Design the top half of a classroom robot's body, 90 × 80 mm in plan. Heights count from its level joint with the lower half, x and y from the middle, front at −y.

A 70 × 50 mm circuit board, 1.6 mm thick, lies at height 13.5, with 2.4 mm solder tails and M4 × 5 screws at x ±30, y −17 and 23. A hand pushes on it with 100 N; the battery bay's roof, at height 5.5 within x ±16.5, may help to carry it. Other boards use M4 screws at x ±25, y −27.5 and 32.5; a single M4 screw goes in at x −16, y 33.5, height 10.5. Three plugs, 7.4 × 5.7 mm, pass at x 0 and ±20, y −35. On each side this part caps a 4 mm shaft (y 21, height 0) at x 19.2 and, lifting with 84 N, at 34.7, beside gears that reach height 10.8, and holds down a motor (y −23.9 to 1.1) topping out at x 30, height 2.55. It also caps a 2 mm gear pin (x 16.6 to 36.6, y 8.3, height 3.75), and the wheel's joint piece, 8 mm thick, turns in the side wall on the shaft's axis. The lower half's front wall rises as a tongue, 80 mm wide and 3.7 high, with seven 7 mm sockets at 10 mm pitch, open at the top. Behind it, at y −31, a wire comb for each plug's lead reaches height 7.4. Four 2.2 mm screws rise at x ±37.5, y ±32.5. Yearly need: 20,000.

The part is a deck, a lid and a set of bearing caps in one, so I mould it in ABS with 1.6 mm walls and let everything point along one pull.

A stepped recess, 3 mm deep, clears the solder tails and leaves the deck standing under the board's corners. Slots in the recess let the gear tips through. The board's screws reach only 3.4 mm past it, so those holes are 5 mm for brass inserts, in 9 mm bosses. The other boards' holes are tapped M4, 5.5 mm deep, and the single one in the recess 4.5 mm.

Two beams, 1.1 mm thick, run from side wall to side wall and come down to height 5.5, where the bay's roof takes the push. The shaft caps are 1.7 mm walls; a rib ties each outer one to the rear screw's boss against the 84 N. The motor's keepers stop 0.3 mm above the can, and small points crush to take up the scatter. Plug openings are 8.4 × 6.2 mm with flared collars below.

CAD program (CadQuery, mm):

```python
"""Upper shell. The spare holes are drawn as tapped, at the thread's full diameter; as moulded, they are smaller and drafted."""

import cadquery as cq
from math import hypot, radians, sqrt, tan

WIDTH, LENGTH, CORNER_R, EDGE_R, INSIDE_R = 90, 80, 1, 0.5, 0.4
DECK = 13.5
WALL = 1.6
CEILING = DECK - WALL
DRAFT = 1
RIB_DRAFT = 0.5
RIB = 1.4
SOCKET_PITCH = 10
SOCKETS = 7
TONGUE_WIDTH, TONGUE_TOP, SEAM_GAP = 80, 3.7, 0.1
HUB_HOLE, MOUTH = 9, 0.3  # MOUTH: the chamfer round the hub holes and the inserts' holes
RECESS_DEPTH, RECESS_FRONT = 3, -30.5
RECESS_STEPS = [(21.5, RECESS_FRONT, 38), (26.5, -23.5, 28), (35.5, -13.5, 19)]  # half width, front, rear
RECESS_FLOOR = DECK - RECESS_DEPTH
WINDOW_XS, WINDOW_WIDTH, WINDOW_FRONT, WINDOW_REAR, WIRE_NOTCH = (-20, 0, 20), 8.4, -38.1, -31.9, 2
BOARD_Y = 3
BOARD_PATTERN = (60, 40)
BOARD_SCREWS = [(sx * BOARD_PATTERN[0] / 2, sy * BOARD_PATTERN[1] / 2) for sx in (1, -1) for sy in (1, -1)]
SPARE_HOLES = [(x, y) for x in (25, -25) for y in (-27.5, 32.5)]
RECESS_HOLE = (-16, 33.5)
THREAD = 4
THREAD_MOUTH = 4.4
THREAD_LENGTH = 5.5
SPARE_BOSS = 7.2
INSERTS = [(x, y + BOARD_Y) for x, y in BOARD_SCREWS]
INSERT_D = 5
INSERT_BOSS = 9
DECK_HOLES = [(x, y, DECK, DECK - THREAD_LENGTH) for x, y in SPARE_HOLES]
DECK_HOLES += [(*RECESS_HOLE, RECESS_FLOOR, RECESS_FLOOR - THREAD_LENGTH + 1)]
GRIP_Y = -31
GRIP_TOP = 7.4
SOCKET_RIB = 1.3
SHELL_SCREWS = [(x, y) for x in (37.5, -37.5) for y in (32.5, -32.5)]
BOSS_MEET = 2
SCREW_PILOT = 1.8
SCREW_BOSS = 5
LOCATOR_DEPTH = 2
BAY_ROOF = 3.9
WORM_MODULE = 0.5
SPUR_MODULE = 0.6
WORM_TEETH = 25
PINION_TEETH = 10
OUTPUT_TEETH = 34
WORM_PITCH_D = 5
MOTOR_X, MOTOR_Z = 30, -5
MOTOR_FLATS = 15.1
AXLE_Y = 21
WORM_CENTRES = (WORM_PITCH_D + WORM_MODULE * WORM_TEETH) / 2
SPUR_CENTRES = SPUR_MODULE * (PINION_TEETH + OUTPUT_TEETH) / 2
IDLER_Z = MOTOR_Z + WORM_CENTRES
IDLER_Y = AXLE_Y - sqrt(SPUR_CENTRES**2 - IDLER_Z**2)
CRADLE_YS = (-3.5, -10)
CRUSH = 0.3
BEAM_YS, BEAM_THICK = (-21, CRADLE_YS[1]), 1.1  # under the deck
FRAME_XS, FRAME_THICK, FRAME_STEP, FRAME_REAR = (19.2, 34.7), 1.7, 12.5, 26  # the two walls that carry pin and shaft
GEAR_X = 20.2
GEAR_NOSE = 0.3
OUTPUT_WIDTH = 4
WORM_WHEEL_WIDTH = 3.5
THRUST_X = FRAME_XS[1] - FRAME_THICK / 2
GATE_RELIEF = 4.6
GATE_DEPTH = 0.65
PIN_D, PIN_LENGTH, PIN_X, RUN_PLAY = 2, 20, 16.6, 0.2
SHAFT_D = 4
DOG_HEIGHT = 0.6


def rib(x0, x1, y0, y1, root, tip, draft=RIB_DRAFT):
    """A drafted block or pocket, full size at the height root."""
    return (
        cq.Workplane("XY", origin=((x0 + x1) / 2, (y0 + y1) / 2, root))
        .rect(abs(x1 - x0), abs(y1 - y0))
        .extrude(tip - root, taper=draft)
    )


def boss(places, d, root, tip, draft=RIB_DRAFT):
    """Drafted bosses or cored holes, of diameter d at the height root."""
    height = abs(tip - root)
    cone = cq.Solid.makeCone(
        d / 2, d / 2 - height * tan(radians(draft)), height, cq.Vector(0, 0, root), cq.Vector(0, 0, tip - root)
    )
    return cq.Workplane("XY").pushPoints(places).eachpoint(lambda loc: cone.moved(loc))


def shell_block(inset, height):
    outline = cq.Sketch().rect(WIDTH - 2 * inset, LENGTH - 2 * inset).vertices().fillet(CORNER_R)
    return cq.Workplane("XY").placeSketch(outline).extrude(height, taper=DRAFT)


def recess_block(grow, height):
    """The deck's recess, grown by a wall if need be."""
    steps = [
        rib(
            -half - grow,
            half + grow,
            front - grow,
            rear + (grow / 2 if front == RECESS_FRONT else grow),
            height,
            height - RECESS_DEPTH,
            DRAFT,
        )
        for half, front, rear in RECESS_STEPS
    ]
    return steps[0].union(steps[1]).union(steps[2])


shell = shell_block(0, DECK).faces(">Z").edges().fillet(EDGE_R)
shell = shell.cut(shell_block(WALL, CEILING).faces(">Z").edges().fillet(INSIDE_R))
shell = shell.union(recess_block(WALL, CEILING))

# bosses for the inserts, the spare holes and the shell screws
shell = shell.union(boss(INSERTS, INSERT_BOSS, CEILING, RECESS_FLOOR - WALL, DRAFT))
for x, y, top, bottom in DECK_HOLES:
    shell = shell.union(boss([(x, y)], SPARE_BOSS, top - WALL, bottom, DRAFT))
shell = (
    shell.union(boss(SHELL_SCREWS, SCREW_BOSS, CEILING, BOSS_MEET))
    .cut(boss(SHELL_SCREWS, SCREW_PILOT, BOSS_MEET, CEILING - 1))
    .cut(boss(SHELL_SCREWS, SCREW_PILOT + 0.6, BOSS_MEET, BOSS_MEET + 0.6, 45))
)

for y in BEAM_YS:  # two beams carry a hand's push on the board to the side walls and the battery bay's roof
    shell = shell.union(
        rib(WALL / 2 - WIDTH / 2, WIDTH / 2 - WALL / 2, y - BEAM_THICK / 2, y + BEAM_THICK / 2, CEILING, BAY_ROOF + WALL)
    )

for x in WINDOW_XS:  # a collar under each window, with a lead-in for the plug; it rests on the lead's comb
    half, inner = (SOCKET_PITCH + SOCKET_RIB) / 2, WINDOW_WIDTH / 2
    flare = (CEILING - GRIP_TOP) * tan(radians(RIB_DRAFT))  # the opening widens downward
    shell = (
        shell.union(rib(x - half, x + half, WINDOW_FRONT - 0.5, GRIP_Y + 1, CEILING, GRIP_TOP))
        .cut(rib(x - inner - flare, x + inner + flare, WINDOW_FRONT - flare, WINDOW_REAR + flare, GRIP_TOP, CEILING))
        .cut(rib(x - inner - 0.6, x + inner + 0.6, WINDOW_FRONT, WINDOW_REAR + 0.6, GRIP_TOP, GRIP_TOP + 2, 20))
    )

for side in (1, -1):  # keepers for motor, pin and shaft
    can = MOTOR_Z + MOTOR_FLATS / 2
    for y in CRADLE_YS:
        shell = shell.union(
            rib(side * (MOTOR_X - 6), side * (MOTOR_X + 6), y - RIB / 2, y + RIB / 2, RECESS_FLOOR - WALL, can + CRUSH)
        )
        shell = shell.union(
            boss([(side * MOTOR_X + x, y) for x in (4, -4)], RIB - 0.2, can + CRUSH, can - 0.04, 50)
        )  # drawn as crushed
    for x in FRAME_XS:
        x0, x1 = side * (x - FRAME_THICK / 2), side * (x + FRAME_THICK / 2)
        shell = shell.union(rib(x0, x1, IDLER_Y - 3, FRAME_REAR, CEILING, IDLER_Z + PIN_D / 2 + 0.05))
        shell = shell.union(rib(x0, x1, FRAME_STEP + 0.3, FRAME_REAR, CEILING, 0))
    shell = shell.cut(
        cq.Workplane("YZ", origin=(side * THRUST_X, IDLER_Y, IDLER_Z))
        .circle(GATE_RELIEF / 2)
        .extrude(GATE_DEPTH, both=True)
    )
    # ties the outer keeper to the rear screw's boss
    x0, y0 = side * FRAME_XS[1], FRAME_REAR - 1
    x1, y1 = side * SHELL_SCREWS[0][0], SHELL_SCREWS[0][1] - SCREW_PILOT
    along = cq.Plane(origin=((x0 + x1) / 2, (y0 + y1) / 2, CEILING), xDir=(x1 - x0, y1 - y0, 0), normal=(0, 0, 1))
    shell = shell.union(
        cq.Workplane(along)
        .rect(hypot(x1 - x0, y1 - y0), RIB)
        .extrude(BOSS_MEET + 0.5 - CEILING, taper=RIB_DRAFT)
    )
    stop = PIN_X + PIN_LENGTH + 0.2
    shell = shell.union(rib(side * stop, side * (stop + RIB), IDLER_Y - 3, IDLER_Y + 3, CEILING, IDLER_Z - PIN_D))

# recess, wire windows, gear slots and screw holes, which the mould's upper half forms
shell = shell.cut(recess_block(0, DECK).cut(boss(INSERTS, INSERT_BOSS, RECESS_FLOOR, DECK, DRAFT)))
for x in WINDOW_XS:
    shell = shell.cut(
        rib(x - WINDOW_WIDTH / 2, x + WINDOW_WIDTH / 2, WINDOW_FRONT, WINDOW_REAR, DECK, CEILING, DRAFT)
    ).cut(rib(x - WIRE_NOTCH / 2, x + WIRE_NOTCH / 2, WINDOW_REAR - 1, RECESS_FRONT + 1, DECK, CEILING, DRAFT))
for side in (1, -1):  # slots under the board that clear the tips of the two large gears
    for x, width, y, reach in (
        (GEAR_X + GEAR_NOSE, OUTPUT_WIDTH + DOG_HEIGHT, AXLE_Y, 6.8),
        (MOTOR_X - WORM_WHEEL_WIDTH / 2, WORM_WHEEL_WIDTH, IDLER_Y, 5.2),
    ):
        shell = shell.cut(
            rib(side * (x - 0.4), side * (x + width + 0.4), y - reach, y + reach, DECK, RECESS_FLOOR - WALL)
        )
shell = shell.cut(boss(INSERTS, INSERT_D, DECK, RECESS_FLOOR - WALL))
shell = shell.cut(boss(INSERTS, INSERT_D + 2 * MOUTH, DECK, DECK - 2 * MOUTH, 45))
for x, y, top, bottom in DECK_HOLES:
    shell = shell.cut(cq.Workplane("XY", origin=(x, y, top)).circle(THREAD / 2).extrude(bottom - top))
    shell = shell.cut(boss([(x, y)], THREAD_MOUTH, top, top - 0.8, 45))

shell = shell.cut(
    cq.Workplane("YZ", origin=(0, AXLE_Y, 0)).circle((SHAFT_D + RUN_PLAY) / 2).extrude(WIDTH / 2, both=True)
)

# the halves of the two holes in which the joint pieces turn
for side in (1, -1):
    shell = shell.cut(
        cq.Workplane("YZ", origin=(side * WIDTH / 2, AXLE_Y, 0)).circle(HUB_HOLE / 2).extrude(2 * WALL, both=True)
    )
    mouth = cq.Solid.makeCone(
        HUB_HOLE / 2 - MOUTH,
        HUB_HOLE / 2 + 3 * MOUTH,
        4 * MOUTH,
        cq.Vector(side * (WIDTH / 2 - 2 * MOUTH), AXLE_Y, 0),
        cq.Vector(side, 0, 0),
    )
    shell = shell.cut(cq.Workplane(obj=mouth))

# the upper shell's notch, which takes the lower shell's tongue and roofs the sockets
half = TONGUE_WIDTH / 2 + SEAM_GAP
shell = shell.cut(rib(-half, half, -LENGTH / 2 - 1, -LENGTH / 2 + WALL + 0.5, 0, TONGUE_TOP + SEAM_GAP, DRAFT))

inner = WALL - LENGTH / 2
for k in range(1, SOCKETS):  # ribs that back the posts between the sockets
    x = (k - SOCKETS / 2) * SOCKET_PITCH
    shell = shell.union(
        rib(x - SOCKET_RIB / 2, x + SOCKET_RIB / 2, inner - 0.5, inner + LOCATOR_DEPTH, CEILING, TONGUE_TOP + SEAM_GAP)
    )
    shell = shell.union(
        rib(x - 0.55, x + 0.55, inner, inner + LOCATOR_DEPTH - 0.1, TONGUE_TOP + SEAM_GAP, TONGUE_TOP - 1.2, 5)
    )

result = shell
```
